- Adapts a round plasma gun to a flat carrier plate, so that the gun can come off for service and go back to the same place.
- Datum: the flange's centre; x across, y up. The nozzle's mouth is 140 mm below.
- Gun side: a 23 mm wide flat on a 70 mm body, with M4 threads at x ±7, y -16 and 6, 5 mm of screw allowed, and slip holes for 3 mm dowels at (0, -20) and (0, 10), 4.5 deep.
- Plate side: 9 mm thick, M4 clearance holes at (±28.5, ±19.5), screws entering from behind; 3 mm dowels stand 4 mm proud at (±28.5, 0).
- Load: 30 N down, 33 mm in front of the flange.
- Quantity: 200 a year.

Since the plate's screws come from behind, the flange has to carry their threads and stay on the gun. Four M4 threads run through its full 7 mm. The gun's own screws enter from the plate side, so they are countersunk and the face stays flat.

Strength is no issue: 30 N at 40 mm from the plate is 1.2 N m, or about 31 N on a pair of screws 39 mm apart. Position is what counts. The gun's two dowels are pressed in here. The plate's dowels enter blind holes of 3.02 mm. With 0.02 mm of play, those 57 mm apart tilt the nozzle by 0.05 mm and those 30 mm apart by 0.09.

It is a 72 x 52 x 7 mm plate in 6061, milled on both sides. The outline covers both hole patterns and is 1 mm wider than the gun on each side.

The part in CadQuery (millimetres):

```python
"""Gun flange."""

import math
import cadquery as cq

CLEARANCE = {2: 2.2, 2.5: 2.7, 3: 3.4, 4: 4.5, 5: 5.5, 6: 6.6, 8: 9}
SUNK_HEAD = 2.24  # ISO 10642: head over thread diameter
DRILL_POINT = 118
REAM_STOCK, REAM_RUN_OUT, DOWEL_FIT = 0.2, 0.6, 0.02


def point_of(d):
    return d / 2 / math.tan(math.radians(DRILL_POINT / 2))


def pairs(x, ys):
    return [(side * x, y) for y in ys for side in (1, -1)]


LOCATOR_D = 3
LOCATOR_PROUD = 4


def located():
    """Blind holes that slip over the gun mount's dowels."""
    r = (LOCATOR_D + DOWEL_FIT) / 2
    drill_r = r - REAM_STOCK / 2
    depth = LOCATOR_PROUD + 0.5
    drilled = depth + REAM_RUN_OUT
    return (
        cq.Workplane("XZ")
        .polyline([(0, 0), (r, 0), (r, depth), (drill_r, depth), (drill_r, drilled), (0, drilled + point_of(2 * drill_r))])
        .close()
        .revolve(360, (0, 0), (0, 1))
    )


GUN_FLANGE_T = 7
GUN_FLANGE_W = 72
GUN_FLANGE_H = 52
SCREW = 4
GUN_SCREWS, GUN_DOWELS, FLANGE_SCREWS = (7, (-16, 6)), (-20, 10), (28.5, (-19.5, 19.5))

part = (
    cq.Workplane("XY")
    .box(GUN_FLANGE_W, GUN_FLANGE_H, GUN_FLANGE_T, centered=(True, True, False))
    .edges("|Z")
    .fillet(1)
)

# gun screws, sunk into the underside
part = (
    part.copyWorkplane(cq.Workplane(cq.Plane(origin=(0, 0, 0), xDir=(-1, 0, 0), normal=(0, 0, -1))))
    .pushPoints(pairs(*GUN_SCREWS))
    .cskHole(CLEARANCE[SCREW], SUNK_HEAD * SCREW, 90)
)

# plate screws and gun dowels
part = (
    part.copyWorkplane(cq.Workplane("XY", origin=(0, 0, GUN_FLANGE_T)))
    .pushPoints(pairs(*FLANGE_SCREWS))
    .hole(SCREW)
    .pushPoints([(0, y) for y in GUN_DOWELS])
    .hole(LOCATOR_D - DOWEL_FIT)
)

# plate dowels
for x, y in pairs(FLANGE_SCREWS[0], [0]):
    part = part.cut(located().translate((x, y, 0)))

result = part
```
